The hub joins a ceiling mount's tilting block to the three arms that carry a projector. Take the roll axis, which runs along y, as datum: the block is 40 mm deep in y, with a 6 mm stud on the axis projecting 8 mm from each face and an M5 clamp thread in each face 16 mm below it. The arms' flat tops lie 56 mm below the axis and turn on M5 screws at (0, −10), (18, 6) and (−18, 6). Roll is 10° each way. The block also pitches 18° each way, about an x axis 2 mm below the roll axis, between two cheeks that flank it in x, 36 mm apart. These are 36 mm wide in y down to 2 mm above the roll axis, and taper from there to 23 mm at their lower ends, 28 mm below the roll axis. The parts that rise from the arms must stay clear of them throughout. One installer on a ladder must be able to hang the projector before fitting any screw. Design load is 100 N; 50,000 a year, indoors.

The hanging comes first: the installer needs a hook that gravity keeps shut.

The hub is a U of 2 mm S355 steel, stamped, bent and powder coated. Its ears stand 0.2 mm clear of the block's faces. Each has a notch open to one side, 7 mm below the axis, and a slot leading up from it. The studs enter sideways, and the projector then drops 7 mm onto them.

The notch leaves a neck 12.7 mm wide in each ear. With 50 N an ear, acting 9.65 mm from the neck's middle, bending gives 50 × 9.65 / (2 × 12.7² / 6) = 9 MPa there, far below this steel's yield of 355 MPa.

Curved 5.5 mm slots at 16 mm radius take the clamp screws and end the roll at 10°. The ears pass outside the cheeks' edges, 2.2 mm clear when level. At full pitch the cheeks' lower corners swing out to 11.5 × cos 18° + 26 × sin 18° = 19.0 mm, still 1.2 mm inside the ears. Above the roll axis the cheeks' edges lean out further, to 18 / cos 18° + 9 × tan 18° = 21.9 mm at the ears' tips, past the ears' inner faces at 20.2 mm. There the ears stay between the cheeks instead: 32 mm wide, they reach 16 × cos 10° + 7 × sin 10° = 17.0 mm to each side at full roll, 1.0 mm short of the cheeks. On their way in sideways the ears have to pass a cheek, so the block must be set about level before the projector is hung. The floor widens to 56 mm to hold the 5.5 mm holes for the arms' screws.

The model, in CadQuery:

```python
"""Hub, drawn with the roll axis at z = 158. The notches let the studs in sideways, and the ears hang by the slots above them."""

from math import cos, radians, sin
import cadquery as cq

sheet_t = 2
wide_r = 2
sheet_fit = 0.2
roll_z, roll_arm, roll_swing, hook_drop = 158, 16, 10, 7
block_d = 40
ear_z = 165
ear_w = 32
hub_z, hub_w = 102, 56
arms = [((0, -10), -90), ((18, 6), 30), ((-18, 6), 150)]  # pivot and heading
m5_hole = 5.5
m6_hole = 6.6


def u_block(width, floor, r):
    """Block as wide as the ears, from floor to their tips, with its lower edges rounded."""
    return (
        cq.Workplane("XY", origin=(0, 0, floor))
        .box(ear_w, width, ear_z - floor, centered=(True, True, False))
        .edges("|X and <Z")
        .fillet(r)
    )


def clamp_slot(pivot_z, arm, swing):
    """Profile of an arc slot below the pivot."""
    end = radians(swing - 0.5)  # the screw's play makes up the swing
    inner, outer = arm - m5_hole / 2, arm + m5_hole / 2

    def at(r, angle):
        return r * sin(angle), pivot_z - r * cos(angle)

    return (
        cq.Workplane("XZ")
        .moveTo(*at(inner, -end))
        .threePointArc(at(inner, 0), at(inner, end))
        .tangentArcPoint(at(outer, end), relative=False)
        .threePointArc(at(outer, 0), at(outer, -end))
        .tangentArcPoint(at(inner, -end), relative=False)
        .close()
    )


depth = block_d + 2 * (sheet_t + sheet_fit)
hub = u_block(depth, hub_z, wide_r + sheet_t).cut(
    u_block(depth - 2 * sheet_t, hub_z + sheet_t, wide_r)
)

notch_z = roll_z - hook_drop
ear = (
    cq.Workplane("XZ")
    .polyline([
        (-ear_w / 2, hub_z - 10),
        (ear_w / 2, hub_z - 10),
        (ear_w / 2, ear_z),
        (-ear_w / 2, ear_z),
        (-ear_w / 2, notch_z + m6_hole / 2),
        (m6_hole / 2, notch_z + m6_hole / 2),
        (m6_hole / 2, notch_z - m6_hole / 2),
        (-ear_w / 2, notch_z - m6_hole / 2),
    ])
    .close()
    .extrude(depth, both=True)
    .edges("|Y and (not <Z)")
    .fillet(2.5)
)
hook_slot = (
    cq.Workplane("XZ")
    .center(0, roll_z - hook_drop / 2)
    .slot2D(hook_drop - 2 * 0.25 + m6_hole, m6_hole, 90)
    .extrude(depth, both=True)
)
hub = (
    hub.intersect(ear)
    .cut(hook_slot)
    .cut(clamp_slot(roll_z, roll_arm, roll_swing).extrude(depth, both=True))
)

plate = (
    cq.Workplane("XY", origin=(0, 0, hub_z))
    .box(hub_w, depth - 10, sheet_t, centered=(True, True, False))
    .edges("|Z")
    .fillet(6)
)
pivots = (
    cq.Workplane("XY", origin=(0, 0, hub_z))
    .pushPoints([at for at, _ in arms])
    .circle(m5_hole / 2)
    .extrude(sheet_t)
)
result = hub.union(plate).cut(pivots)
```
